Three spring struts spread the legs of a pipe robot, and one travelling piece must push all three from a brass nut on a central 6 mm lead screw. Take the plane of the strut pins as datum. The pins are 2 × 8 mm, 7.5 mm from the axis at 120°. Each strut ends in an eye, a 5.6 mm ball cut flat on two sides to 3 mm thick, which swings from 32° to about 60° off the screw's axis. The nut comes from behind: a 12 mm flange whose face lies 6.2 mm behind the datum, with a spigot 8.04 mm across and 2.4 mm long. At full travel a stop sleeve, 8 mm outside and 6.4 mm inside, meets the front 3 mm ahead of the datum. Tie rods leave a free radius of 15.5 mm. A strut pushes with up to 102 N and the nut with 230 N. Six are made yearly.

The forces are small but must stay balanced about the screw, so the disc and bores are turned together in 6061-T6 and the three forks are then milled and reamed.

A disc 23 mm across and 3 mm thick ties the forks together. The nut's flange bears on its back, so the spreading thrust does not rely on the press fit; the 8 mm seat, 0.04 mm under the spigot, only has to draw the spider back.

Each arm is 8 mm wide, the length of its pin, with a 3.1 mm slot for the eye. That leaves two 2.45 mm tines, and 102 N on a 2 mm pin presses them with 102 / (2 × 2.45 × 2) = 10 MPa. The slot begins 4.4 mm from the axis, 0.3 mm clear of the eye at its middle, and leaves 1.2 mm of wall to the 6.4 mm screw bore. Its inner corners have a radius of only 0.75 mm, cut with a 1.5 mm end mill, for the sake of the eye's flats, where the eye reaches in to 7.5 − √(2.8² − 1.5²) = 5.14 mm from the axis. Corners of 1.3 mm would stand at 5.34 mm there and foul it by 0.2 mm, so that the pin would not go in; those of 0.75 mm leave 0.25 mm. The arms end flat, 3 mm ahead of the pins, where the stop sleeve meets them.

The part in CadQuery (millimetres):

```python
"""Spider."""

from math import cos, hypot, pi, radians, sin, tan
import cadquery as cq

THIRDS = (0, 120, 240)
EDGE = 0.3  # chamfer on turned ends, and lead-in of bores
CORNER = 1.6  # milled inside corners
PIN_SEAT = 1.98
TONGUE_T = 3
SPIDER_PIN_R, SPIDER_ARM_W, SPIDER_REACH, SPIDER_SLOT_R, SPIDER_D = 7.5, 8, 10.5, 4.4, 23
SPIDER_BACK, SPIDER_FLOOR, SPIDER_TOP, SPIDER_BORE = -6.2, -3.2, 3, 6.4
NUT_SPIGOT = 8
NUT_SPIGOT_L = 2.4


def star(arm_w, reach, angles, height, root=CORNER):
    """Three arms that meet in rounded inside corners."""
    half = arm_w / 2
    arm = [(reach, -half), (reach, half), (half / tan(pi / 3), half)]
    outline = [
        (x * cos(a) - y * sin(a), x * sin(a) + y * cos(a))
        for a in map(radians, angles)
        for x, y in arm
    ]
    return (
        cq.Workplane("XY")
        .polyline(outline)
        .close()
        .extrude(height)
        .edges("|Z")
        .filter(lambda e: hypot(e.Center().x, e.Center().y) < arm_w * 0.75)
        .fillet(root)
    )


arms = star(SPIDER_ARM_W, SPIDER_REACH, THIRDS, SPIDER_TOP - SPIDER_FLOOR).translate((0, 0, SPIDER_FLOOR))
slot = (
    cq.Workplane("XY")
    .box(10, TONGUE_T + 0.1, SPIDER_TOP - SPIDER_FLOOR, centered=(True, True, False))
    .edges("|Z")
    .fillet(0.75)  # corners small enough to clear the eye at its flats
    .translate((SPIDER_SLOT_R + 5, 0, SPIDER_FLOOR))
)
for angle in THIRDS:
    arms = arms.cut(slot.rotate((0, 0, 0), (0, 0, 1), angle))

spider = (
    cq.Workplane("XY", origin=(0, 0, SPIDER_BACK))
    .circle(SPIDER_D / 2)
    .extrude(SPIDER_FLOOR - SPIDER_BACK)
    .union(arms)
    .faces("<Z")
    .workplane(origin=(0, 0, 0))
    .cboreHole(SPIDER_BORE, NUT_SPIGOT, NUT_SPIGOT_L + 0.1)
    .faces("<Z")
    .edges(cq.selectors.RadiusNthSelector(0))
    .chamfer(EDGE)
)

pin = (
    cq.Workplane("XZ", origin=(SPIDER_PIN_R, SPIDER_ARM_W / 2, 0))
    .circle(PIN_SEAT / 2)
    .extrude(SPIDER_ARM_W)
)
for angle in THIRDS:
    spider = spider.cut(pin.rotate((0, 0, 0), (0, 0, 1), angle))

result = spider
```
